One sliding guide is wanted for a telescopic arm. It is fixed to the foot of a moving 15 mm square rail and runs on a parallel fixed rail.

Datum: the moving rail's foot, X along it, Z toward the fixed rail, Y across.
- Moving rail: M3 cross bolts along Y at X 7 and 19. The first also carries a cord pulley on the +Y side.
- Fixed rail: 15 mm square, axis at Z 16, with side slots 4 mm deep, 3.4 mm wide between lips 1.1 mm thick and 5.7 mm wide behind them.
- Travel 250 mm; about 95 N along Z at full reach. There the guide's front end, at X 26 on the +Y side, runs against a stop.
- A sensor's face at Y 15, X 16, Z 18 must see a 5 x 2 mm magnet from about 3 mm.
- A 3 mm elastic pulls along +X at Y 18, Z -8.5, with about 10 N.
- On the -Y side a wall passes at 18.9 mm.
- On the -Z side a slider passes at Z -7.75 and runs in the moving rail's slot. On the +Z side the arm's root stands at Z 23.5. Beside the elastic a guard passes at Y 22.9.
- Runs dry.

The guide has to join two rails whose faces are only 1 mm apart, so nothing fits between them. Two cheeks, each a little over 4 mm thick, therefore straddle both rails, and a 3 mm end cap stops the moving one.

Tongues 2.9 mm thick reach 3 mm into the fixed rail's slots. The slots' lips bear on them at most 1.6 mm from their roots, with the side play taken up. With 95 N shared by two tongues 29 mm long, bending at their roots is about 1.9 MPa. At full reach the guide tilts in its play, though, and they bear near one end. If only 5 mm of each carries the load, it is about 11 MPa, which PETG still carries. Their corners are bevelled only at the open end. The guide enters the slots from the fixed rail's top, capped end first, where the corners are square, so I trim the edge that stood on the print bed and steer them in by hand; the play is 0.25 mm each way.

I print it standing on the capped end. The layers then lie across the rail, and the tongues bend within a layer, not between layers.

Nuts sit 2.7 mm deep in hexagonal pockets on the side that passes the wall. A 2 mm pocket brings the magnet flush at Y 12, 3 mm from the sensor. A lug on the end cap holds the elastic in a 4 mm eye.

The model, in CadQuery:

```python
"""Foot guide."""

import math
import cadquery as cq

CLEAR = {3: 3.4, 4: 4.5}
PROFILE = 15
SLOT = 3.4
HALF = PROFILE / 2
STACK = 16
CHEEK, GUIDE_END, GUIDE_FIT, GUIDE_PLAY, TONGUE = 4.5, 3, 0.1, 0.25, 3
NUT_TRAP, NUT_TRAP_ACROSS, HEAD_SINK = 2.7, 5.8, 1  # the nuts lie sunk, so that they pass the wall on the -Y side
FOOT_GUIDE_LEN = 26
FOOT_GUIDE_BOLTS = (7, 19)
STAGE_EYE = (18, 7.5)
STAGE_ELASTIC_D = 3
EYE_WALL = 4
MAGNET_D, MAGNET_H = 5, 2


def side(y):
    """The plane at that Y, drawn on in X and Z; it faces -Y."""
    return cq.Workplane("XZ", origin=(0, y, 0))


def block(xs, ys, zs):
    size = (xs[1] - xs[0], ys[1] - ys[0], zs[1] - zs[0])
    return cq.Workplane("XY").box(*size, centered=False).translate((xs[0], ys[0], zs[0]))


FOOT_MAGNET = (16, STACK + 2)
OUTSIDE = HALF + CHEEK


def guide_body(length, back, front, bolts):
    """Caps a rail's end at X = 0 and reaches along it to X = length; its tongues run in the side slots of the rail at Z = STACK."""
    end, tongue, wide = -GUIDE_END, SLOT / 2 - GUIDE_PLAY, HALF + GUIDE_PLAY
    fit, tip, lead = HALF + GUIDE_FIT, HALF - TONGUE, 1
    body = (
        block((end, length), (-OUTSIDE, OUTSIDE), (-back, front))
        .cut(block((0, length), (-fit, fit), (-fit, STACK / 2)))
        .cut(block((end, length), (-wide, wide), (fit, STACK + wide)))
    )
    rib = (
        cq.Workplane("XY", origin=(0, 0, STACK))
        .polyline([(end, wide), (end, tip), (length - lead, tip), (length, tip + lead), (length, wide)])
        .close()
        .extrude(tongue, both=True)
    )
    body = body.union(rib).union(rib.mirror("XZ"))

    spots = [(x, 0) for x in bolts]
    body = body.cut(side(0).pushPoints(spots).circle(CLEAR[3] / 2).extrude(2 * OUTSIDE, both=True))
    body = body.cut(side(-OUTSIDE).pushPoints(spots).polygon(6, 2 * NUT_TRAP_ACROSS / math.sqrt(3)).extrude(-NUT_TRAP))
    # the second bolt carries no pulley
    return body.cut(side(OUTSIDE).pushPoints(spots[1:]).circle(6.2 / 2).extrude(HEAD_SINK))


guide = guide_body(FOOT_GUIDE_LEN, HALF - 0.3, STACK + HALF - 1, FOOT_GUIDE_BOLTS)
guide = guide.cut(side(OUTSIDE).center(*FOOT_MAGNET).circle((MAGNET_D + 0.2) / 2).extrude(MAGNET_H))

y, z = STAGE_EYE[0], STAGE_EYE[1] - STACK
eye = (
    cq.Workplane("YZ", origin=(-GUIDE_END, 0, 0))
    .polyline([(OUTSIDE - 3, 0), (OUTSIDE - 3, z), (y - 2, z - 4), (y + 4, z - 4), (y + 4, z + 4), (OUTSIDE, 0)])
    .close()
    .extrude(EYE_WALL - 0.5)
)
eye = eye.edges("|X").edges(cq.selectors.NearestToPointSelector((-GUIDE_END + (EYE_WALL - 0.5) / 2, y - 2, z - 4))).fillet(2)
eye = eye.edges("|X and >Y").fillet(3)
eye = eye.cut(cq.Workplane("YZ").center(y, z).circle((STAGE_ELASTIC_D + 1) / 2).extrude(2 * EYE_WALL, both=True))

result = guide.union(eye)
```
